- A drone's folding arm: carries one motor, and hides its wires and a lamp. 100,000 a year.
- Datum: pivot axis at the hub's underside; x outward, y forward, z along the pivot.
- Pivot: 4.6 mm pin, slightly tapered; 7.5 mm between the body's plates, including a 0.3 mm stick-on shim.
- Motor: at x 75.8, y −4.2; bell 16.6 mm, rim plane at z 8.5, base 2.2 below it; three M1.6 screws on a 9 mm circle; axis along (0.01, −0.11, 1).
- The body stops the arm's shoulder beside the hub (x 1.1 to 2.1, y −6.9 to −8.9, facing straight inboard) when open, and its front side (y 0.5) after 115° of folding forward.
- A sprung slider, nose radius 1.5 and 3 mm high, presses on the hub at z 5.35 with 11 to 17 N, and must hold both positions.
- Inside: three 0.85 and two 0.45 mm wires, leaving at the hub; a sleeve 2.4 across and 4 long on the thicker three, which can't pass into the hub and so takes their pull; a light board 24 × 5 × 0.8, shining forward through a window 20.6 × 4.3 in the arm's wall.
- A screwed cover closes the underside.
- Load: 10 N at the motor against the open stop.

Wires, lamp and motor screws all have to go in, so the arm is a trough open below, moulded in ABS with 1.1 mm walls. The bending is greatest near the pivot, yet the neck can be only 7 mm high between the plates. Its walls are therefore 2.9 mm there, thinning to 1.1 mm by x = 28.6.

The hub is 12.4 mm across. Its bore tapers like the pin and keeps 0.2 mm of play along its length. A groove 2.7 mm deep underneath leads the wires round the pin, and the shim closes it. Two V notches in the rim take the slider. Each lies 4° past its stop, so the slider keeps pressing the arm home.

At the far end a round pod holds the motor on a 1.2 mm seat, tilted to the motor's axis. A slot in the seat passes the plug. Two bosses take the cover's screws, and forks on them hold the light board behind an opening in the forward wall.

The model, in FreeCAD:

```python
"""Rear right arm."""

import math
import FreeCAD as App
import Part
from FreeCAD import Vector

TRIM = 7  # the pivots lean forward, so that the rear arms fold under the front ones
WALL = 1.1
DRAFT = 0.7
BOSS_D, PILOT_D, PILOT_DEPTH = 3.6, 1.35, 4.6  # for 1.7 mm thread-forming screws
HUB_R = 6.2
HUB_H = 7
PIN_BORE_D = 4.8
FOLD = 115
NOTCH_R, NOTCH_FLANK, NOTCH_FLOOR = 4.5, 54, 3.7  # a V in the hub's rim
DETENT_PAST = 4  # each notch lies 0.47 mm past its stop, twice the play of pin and hub, so that the slider stays on the flank and presses the arm home
ARM_L, ARM_OFFSET, ARM_SWEEP = 75.8, 4.2, 26.4
POD_D, POD_ROOM_D, POD_POCKET_D = 17.6, 14.3, 14.6
MOTOR_CANT = 2.5  # inward, along the arm
RIM_Z = 8.5
NECK_HALF, BEAM_HALF, SIDE_LEAN = 4.7, 5.4, 1.2
NECK_Y, KNUCKLE_X = ARM_OFFSET + NECK_HALF, 2.1
NECK_WALL, NECK_END, NECK_ROOM_X = 2.9, 28.6, 9.6  # the walls are thicker from the hub to there
ARM_ROWS = [  # x, half width, bottom, top, chamfer
    (5, NECK_HALF, 0, HUB_H, 1),
    (16.2, NECK_HALF, 0, HUB_H, 1),
    (17.6, 5, 0, 8.2, 1.7),
    (22.6, 5.2, 0, 8.3, 1.8),
    (25.8, BEAM_HALF, -2.8, 8.4, 1.9),
    (ARM_L - 4, BEAM_HALF, -2.2, 9.3, 1.9),
]
FLARE = [(15, 0), (11, 0.2), (8, 0.7), (5.8, 1.4), (4, 2.1), (0, 1.7)]  # distance from the motor, and how much the beam widens there
WINDOW_X, WINDOW_L, WINDOW_H, WINDOW_R = 46.6, 20.6, 4.3, 1.5
COVER_SCREW_X = (WINDOW_X - 15.6, WINDOW_X + 15.6)
COVER_WELL = 1.5
LAMP_L = 24
LAMP_W = 5
WIRE_WAY_R, WIRE_WAY_H = (3.4, 5.25), 2.7  # the groove under the hub
BELL_D = 16.6
BASE_Z = -2.2
SEAT_T = 1.2
MOTOR_PCD = 9
MOTOR_SCREW_D = 1.6
MOTOR_LEAD_R = 5.2
PLUG_WAY = (6.6, 2.5)


def tan(degrees):
    return math.tan(math.radians(degrees))


def both(half):
    """A whole outline from its left half."""
    return [*half, *[(-x, *rest) for x, *rest in reversed(half)]]


def rectangle(x0, x1, y0, y1, r=0):
    return [(x0, y0, r), (x1, y0, r), (x1, y1, r), (x0, y1, r)]


def outline(points, z=0, inset=0):
    """A closed wire through anticlockwise corners (x, y, radius), moved inward by inset."""
    corners = [Vector(p[0], p[1], z) for p in points]
    runs = []
    for k, corner in enumerate(corners):
        come = (corner - corners[k - 1]).normalize()
        go = (corners[(k + 1) % len(corners)] - corner).normalize()
        moved = corner + Vector(0, 0, 1).cross(come + go) * (inset / (1 + come.dot(go)))
        turn = math.atan2(come.cross(go).z, come.dot(go))
        if len(points[k]) < 3 or not points[k][2]:
            runs.append([moved])
            continue
        radius = max(points[k][2] - inset * math.copysign(1, turn), 0.25)
        reach = radius * math.tan(abs(turn) / 2)
        middle = moved + (go - come).normalize() * (radius / math.cos(turn / 2) - radius)
        runs.append([moved - come * reach, middle, moved + go * reach])
    edges = []
    for run, following in zip(runs, runs[1:] + runs[:1]):
        if len(run) == 3:
            edges.append(Part.Arc(*run).toShape())
        edges.append(Part.LineSegment(run[-1], following[0]).toShape())
    return Part.Wire(edges)


def ruled(wires):
    return Part.makeLoft(wires, True, True)


def prism(points, root, tip, draft=DRAFT, inset=0):
    """An outline that has its size at the tip and grows toward the root."""
    return ruled([outline(points, root, inset - abs(tip - root) * tan(draft)), outline(points, tip, inset)])


def post(x, y, root, tip, d, draft=DRAFT):
    """A round boss or core pin, d across at its tip."""
    length = abs(tip - root)
    base, way = Vector(x, y, root), Vector(0, 0, math.copysign(1, tip - root))
    if draft:
        return Part.makeCone(d / 2 + length * tan(draft), d / 2, length, base, way)
    return Part.makeCylinder(d / 2, length, base, way)


def pilot(x, y, mouth, way, depth=PILOT_DEPTH):
    """The cored hole for a screw, with its lead-in."""
    hole = post(x, y, mouth - 0.1 * way, mouth + depth * way, PILOT_D + 0.04 - 2 * depth * tan(0.55), 0.55)
    return hole.fuse(post(x, y, mouth - 0.1 * way, mouth + 0.3 * way, PILOT_D, 40))


def plane_at(origin, x_dir, z_dir):
    return App.Placement(origin, App.Rotation(x_dir, z_dir.cross(x_dir), z_dir, "ZXY"))


def offset(plane, distance):
    return plane * App.Placement(Vector(0, 0, distance), App.Rotation())


def normal(plane):
    return plane.Rotation.multVec(Vector(0, 0, 1))


def under(plane, size=300):
    return Part.makeBox(2 * size, 2 * size, size, Vector(-size, -size, -size)).transformed(plane.toMatrix())


def knuckle(y):
    """A point of the shoulder between hub and neck, which faces straight inboard when the arm is open."""
    return (KNUCKLE_X - (NECK_Y - y) * tan(ARM_SWEEP), y)


def motor_plane():
    """The pod's rim: upright when the aircraft stands, but for the inward cant."""
    up = App.Rotation(Vector(0, 0, 1), -ARM_SWEEP).multVec(Vector(0, tan(TRIM), 1)) - Vector(tan(MOTOR_CANT), 0, 0)
    return plane_at(Vector(ARM_L, ARM_OFFSET, RIM_Z), Vector(up.z, 0, -up.x), up)


def on_motor(x, y, z):
    return motor_plane().multVec(Vector(x, y, z))


def underside(x):
    """The beam's sloping underside at x, on its middle line."""
    (x0, _, z0, *_), (x1, _, z1, *_) = ARM_ROWS[-2:]
    origin = Vector(x, ARM_OFFSET, z0 + (z1 - z0) * (x - x0) / (x1 - x0))
    return plane_at(origin, Vector(x1 - x0, 0, z1 - z0), Vector(z0 - z1, 0, x1 - x0))


def under_arm():
    """All that lies under the arm's stepped underside."""
    step = [(x, z) for x, _, z, *_ in ARM_ROWS[-3:-1]]
    line = [(-60, 0), *step, (150, underside(150).Base.z)]
    points = [Vector(x, 60, z) for x, z in [(-60, -90), (150, -90), *line[::-1]]]
    return Part.Face(Part.makePolygon(points + points[:1])).extrude(Vector(0, -120, 0))


def beam(wall=0.0, stop=None):
    """The beam through its rows, or with wall its hollow, which is open below."""
    *rows, last = ARM_ROWS
    first, wires = rows[-1], []
    for x, wider in [(NECK_END, 0), (stop, 0)] if stop else [(ARM_L - back, wider) for back, wider in FLARE]:
        share = (x - first[0]) / (last[0] - first[0])
        _, half, bottom, top, edge = [a + (b - a) * share for a, b in zip(first, last)]
        rows.append((x, half + wider, bottom, top, edge + wider))
    for x, half, bottom, top, edge in rows:
        thick = wall + NECK_WALL - WALL if stop and x < NECK_END else wall
        side = lambda z: half - thick - (z - bottom) * tan(SIDE_LEAN)
        low, high, edge = bottom - 1 - wall, top - thick, edge - 0.5 * wall
        section = both([(side(low), low), (side(high - edge), high - edge), (side(high - edge) - edge, high)])
        points = [Vector(x, ARM_OFFSET + y, z) for y, z in section]
        wires.append(Part.makePolygon(points + points[:1]))
    return ruled(wires)


def pod_cone():
    """Leans half as much as the motor, so that it draws both along the pivot and along the motor's axis."""
    up, low = normal(motor_plane()), on_motor(0, 0, -7)
    draft = math.degrees(up.getAngle(Vector(0, 0, 1))) / 2 + DRAFT
    mouth = plane_at(Vector(low.x, low.y, underside(ARM_L).Base.z), Vector(1 + up.z, 0, -up.x), up + Vector(0, 0, 1))
    return post(0, 0, -3, 10, POD_ROOM_D - 20 * tan(draft), draft).transformed(mouth.toMatrix())


def pod_rooms():
    """The motor's pocket above the seat, and the room for screws and leads under it."""
    plane, top = motor_plane(), on_motor(0, 0, BASE_Z / 2)
    pocket = post(top.x, top.y, 25, top.z - 3, POD_POCKET_D).cut(under(offset(plane, BASE_Z)))
    return pocket, pod_cone().common(under(offset(plane, BASE_Z - SEAT_T)))


def arm_hollow():
    """All that the core forms: beam, pod, and the lead's way round the pivot."""
    way_z = WIRE_WAY_H
    ring = post(0, 0, -1, way_z, 2 * WIRE_WAY_R[1]).cut(post(0, 0, way_z + 1, -2, 2 * WIRE_WAY_R[0] - 0.15))
    ring = ring.common(prism(rectangle(-9, 9, -9, -1), -1, way_z))
    mouth = prism([(-3.6, -1), (-9, -1), (-9, -6), (-3, -6), (-2.2, -3.3)], -1, way_z)
    entry = prism([(3.2, -1.3), (5.05, -1.3), (5.3, 0.5, 1), (7.2, 2.5, 2), (NECK_ROOM_X + 1, 2.5), (NECK_ROOM_X + 1, 4.5), (6.3, 4.5, 2.5), (3.4, 1.3, 2)], -1, way_z)
    rise = prism([(7, 2.6), (NECK_ROOM_X + 1, 2.6), (NECK_ROOM_X + 1, 4.4), (7, 4.4)], -1, way_z + 0.9)  # up over the cover's end
    tunnel = prism(rectangle(ARM_L - 13, ARM_L - 3, ARM_OFFSET - 3.6, ARM_OFFSET + 3.6), -6, RIM_Z + BASE_Z - SEAT_T - 1.2)
    stop = ARM_L - POD_D / 2 - 0.2 - WALL
    room = beam(WALL, stop + 1).common(prism(rectangle(NECK_ROOM_X, stop - 0.1, -9, 20), -6, 13))
    return room.fuse([ring, mouth, entry, rise, tunnel, pod_rooms()[1]])


def window_place():
    """The window's lower edge on the beam's forward side; z points out of the arm."""
    base = underside(WINDOW_X)
    out = Vector(0, -1, 0) + normal(base) * tan(SIDE_LEAN)
    return plane_at(Vector(base.Base.x, ARM_OFFSET - BEAM_HALF, base.Base.z), base.Rotation.multVec(Vector(1, 0, 0)), out)


def window_notch():
    notch = prism(both([(WINDOW_L / 2 + 0.25, -1), (WINDOW_L / 2 - 0.62, WINDOW_H + 0.1, WINDOW_R)]), 0.6, -WALL - 0.2, 0)
    return notch.transformed(window_place().toMatrix())


def cover_seat(x):
    """Height of the face on which a cover screw's head bears."""
    return underside(x).Base.z + COVER_WELL


plane, pocket = motor_plane(), pod_rooms()[0]
lamp, mouth = underside(WINDOW_X), (HUB_R + 0.3 - NOTCH_R) * tan(NOTCH_FLANK)
notch = [(NOTCH_R, 0, 0.8), (HUB_R + 0.3, -mouth), (HUB_R + 0.3, mouth)]

hub = post(0, 0, -1, HUB_H, 2 * HUB_R - 0.1)
shoulder = prism([knuckle(0), (5.5, 0), (5.5, NECK_Y), knuckle(NECK_Y)], -1, HUB_H, SIDE_LEAN, HUB_H * tan(SIDE_LEAN))
bell_room = post(plane.Base.x, plane.Base.y, 20, 0, BELL_D + 1).cut(under(plane))
pod = post(0, 0, -14, 0, POD_D - 0.2).transformed(plane.toMatrix())
arm = hub.fuse(shoulder).fuse(beam().cut(bell_room)).fuse(pod).removeSplitter()
arm = arm.cut(under_arm()).cut(pocket).cut(arm_hollow())
arm = arm.cut(window_notch())

for x, way in zip(COVER_SCREW_X, (1, -1)):  # bosses for the cover, with forks for the light board
    tip = cover_seat(x) + 1
    fork = prism(rectangle(*sorted((x, x + way * 5.2)), ARM_OFFSET - 1.45, ARM_OFFSET + 1.45), 16, tip + 0.6)
    slit = prism(rectangle(*sorted((WINDOW_X - way * (LAMP_L / 2 + 0.15), x + way * 6)), ARM_OFFSET - 0.5, ARM_OFFSET + 0.5), -4, 15)
    slit = slit.common(under(offset(lamp, WALL + LAMP_W + 0.15)))
    boss = post(x, ARM_OFFSET, 16, tip, BOSS_D - 0.2).fuse(fork).cut(slit)
    arm = arm.fuse(boss.common(beam(WALL / 2)))
    arm = arm.cut(pilot(x, ARM_OFFSET, tip, 1))

for k in range(3):
    angle = math.radians(120 * k)
    hole = on_motor(MOTOR_PCD / 2 * math.cos(angle), MOTOR_PCD / 2 * math.sin(angle), BASE_Z - SEAT_T / 2)
    arm = arm.cut(post(hole.x, hole.y, hole.z - 1.5, hole.z + 1.5, MOTOR_SCREW_D + 0.3, 0))
shaft, leads = [on_motor(x, 0, BASE_Z - SEAT_T / 2) for x in (0, -MOTOR_LEAD_R)]
arm = arm.cut(post(shaft.x, shaft.y, shaft.z - 1.5, shaft.z + 1.5, 3.6, 0))
plug_way = prism(rectangle(-PLUG_WAY[1] / 2, PLUG_WAY[1] / 2, -PLUG_WAY[0] / 2, PLUG_WAY[0] / 2, 0.7), -1.5, 1.5, 0)
arm = arm.cut(plug_way.translated(leads))  # passes the motor's plug and sleeve

arm = arm.cut(post(0, 0, -1, HUB_H + 1, PIN_BORE_D - 0.14, 0.5))
arm = arm.cut(post(0, 0, -0.1, 0.3, PIN_BORE_D - 0.05, 40))
for angle in (180 - ARM_SWEEP - DETENT_PAST, 180 - ARM_SWEEP + FOLD + DETENT_PAST):  # detent notches, open and folded, with a lead-in for the slider
    for tool in (prism(notch, HUB_H + 1, NOTCH_FLOOR), prism(notch, HUB_H + 0.1, HUB_H - 0.55, 40, -0.04)):
        arm = arm.cut(tool.rotated(Vector(0, 0, 0), Vector(0, 0, 1), angle))

result = arm.removeSplitter().mirror(Vector(0, 0, 0), Vector(0, 1, 0))
Part.show(result)
```
